Please design the beam that ties the top of a wall-hung frame and carries the drive's rack. We need 40 a year.

Datum: left end, front face, top face.
- Two uprights, 20 mm wide, end 25 mm below the top, centred at 30 and 950 mm.
- Rod posts, 12 mm thick, are welded on top from 16, 880 and 948 mm.
- The rack, 15 x 15 mm, lies on the front, flush with the top and centred at 476.9 mm. It has six M4 threads 145 mm apart and a 4 mm dowel at its centre, all in its back. Its teeth face forward.
- A wear shoe slides 20.5 mm behind the front face.
- Two switch plates fix to the back, 18.6 mm below the top: screws at 49, 65, 891 and 907 mm.
- Five cable clips sit underneath, 11 mm from the front.

Loads: 140 N along the rack, 51 N pressing it back, 33 N of carriage weight. Used indoors; hands can reach the ends.

The neighbours leave a section 25 mm high and just under 20.5 deep, so I use 20 x 25 mm steel tube with a 1.2 mm wall, sawn to 960 mm. Even with the whole 33 N at mid-span it would sag only about 0.3 mm (I = 8,700 mm⁴ over 920 mm).

The rack's teeth face forward, so its screws must come from behind. Each has a 4.5 mm hole in the front wall and an 8 mm access hole in the back one, which passes a 7 mm M4 head. The head then seats inside the front wall. A 4.2 mm hole takes the rack's dowel.

Clips and switch plates use 2.9 mm tapping screws in 2.2 mm pilots, as the thin wall is enough for them. Both end rims and the access holes get a 0.3 mm chamfer, because hands and the shoe meet those edges.

The model, in build123d:

```python
"""Top beam. The origin is the middle of the tube, 480 mm from its left end, 10 behind its front and 12.5 below its top; x points right, y back and z up."""

from math import pi
from build123d import *

CLEAR = {3: 3.4, 4: 4.5, 5: 5.5, 6: 6.6}
PILOT = 2.2  # for a 2.9 tapping screw
DOWEL_HOLE = 4.2
EDGE_BREAK = 0.3  # on the cut edges of pieces that are too long to tumble
BOARD_W, BOARD_H, BOARD_Z = 900, 600, 338
BOARD_TOP = BOARD_Z + BOARD_H / 2
UPRIGHT_W = 20
UPRIGHT_X = (BOARD_W + UPRIGHT_W) / 2
TUBE_R = 2
BEAM_L, BEAM_D, BEAM_H, BEAM_WALL = 960, 20, 25, 1.2
BEAM_X, BEAM_Z, BEAM_TOP = UPRIGHT_X + UPRIGHT_W / 2 - BEAM_L / 2, BOARD_TOP + BEAM_H / 2, BOARD_TOP + BEAM_H
ROD_X = -36
POST_T = 12
POST_GAP = 852
LEFT_FACE = ROD_X - POST_GAP / 2
END_FACE = BOARD_W / 2 + UPRIGHT_W - POST_T
STEM_L = 38
BUFFER_T = 5
CAR_L = 136
OVERRUN = 2  # from each end of the stroke to its buffer
CAR_X = END_FACE - BUFFER_T - OVERRUN - CAR_L
STROKE = CAR_X - LEFT_FACE - STEM_L - BUFFER_T - OVERRUN
MODULE = 2
PITCH = pi * MODULE
RACK_FACE = 15
RACK_SCREW_STEP = 145
ACCESS_D = 8
RACK_Z = BEAM_TOP - RACK_FACE / 2
DRIVE_X = 345
RACK_X = DRIVE_X - 57 * PITCH
RACK_SCREWS = [RACK_X + (k - 2.5) * RACK_SCREW_STEP for k in range(6)]
CAM_X = 354
CAM_Z = 641
CAM_REST = 22
SWITCH_HOLES = ((-11.1, -5.15), (11.1, 5.15))  # V3 microswitch, 22.2 x 10.3
LEVER_PIVOT = (-10, 9)
ROLLER_AT = (33, 3.2)
ROLLER_D = 4.8
PLATE_SLOTS = ((-2, 18), (-18, 18))
SWITCH_Z = CAM_Z - ROLLER_D / 2 - ROLLER_AT[1] - LEVER_PIVOT[1]
SWITCH_OFF = CAM_REST + LEVER_PIVOT[0] + ROLLER_AT[0]
HOME_X, FAR_X = CAM_X + SWITCH_OFF, CAM_X - STROKE - SWITCH_OFF
SWITCH_SCREWS, PLATE_SCREWS = ([(at + s * x, SWITCH_Z + z) for at, s in ((HOME_X, -1), (FAR_X, 1)) for x, z in holes] for holes in (SWITCH_HOLES, PLATE_SLOTS))
CLIP_Y = 11
BEAM_CLIPS = (-340, -170, 30, 190, 320)
FRONT = Rot(90, 0, 0)
BACK = Rot(-90, 0, 0)
DOWN = Rot(180, 0, 0)


def tube_sketch(plane, w, h, wall):
    with BuildSketch(plane) as s:
        RectangleRounded(w, h, TUBE_R)
        RectangleRounded(w - 2 * wall, h - 2 * wall, TUBE_R - wall, mode=Mode.SUBTRACT)
    return s.sketch


with BuildPart() as p:
    extrude(tube_sketch(Plane.YZ, BEAM_D, BEAM_H, BEAM_WALL), BEAM_L / 2, both=True)
    chamfer(p.edges().group_by(Axis.X)[0] + p.edges().group_by(Axis.X)[-1], EDGE_BREAK)
    # The rack's screws seat inside the front wall and go in through the back one
    with Locations(*[Pos(x - BEAM_X, BEAM_D / 2, RACK_Z - BEAM_Z) * BACK for x in RACK_SCREWS]):
        CounterBoreHole(CLEAR[4] / 2, ACCESS_D / 2, BEAM_D / 2)
    chamfer(p.faces().sort_by(Axis.Y)[-1].inner_wires().edges(), EDGE_BREAK)
    with Locations(Pos(RACK_X - BEAM_X, -BEAM_D / 2, RACK_Z - BEAM_Z) * FRONT):
        Hole(DOWEL_HOLE / 2, 2 * BEAM_WALL)
    with Locations(*[Pos(x - BEAM_X, CLIP_Y - BEAM_D / 2, -BEAM_H / 2) * DOWN for x in BEAM_CLIPS],
                   *[Pos(x - BEAM_X, BEAM_D / 2, z - BEAM_Z) * BACK for x, z in PLATE_SCREWS]):
        Hole(PILOT / 2, 2 * BEAM_WALL)

result = p.part
```
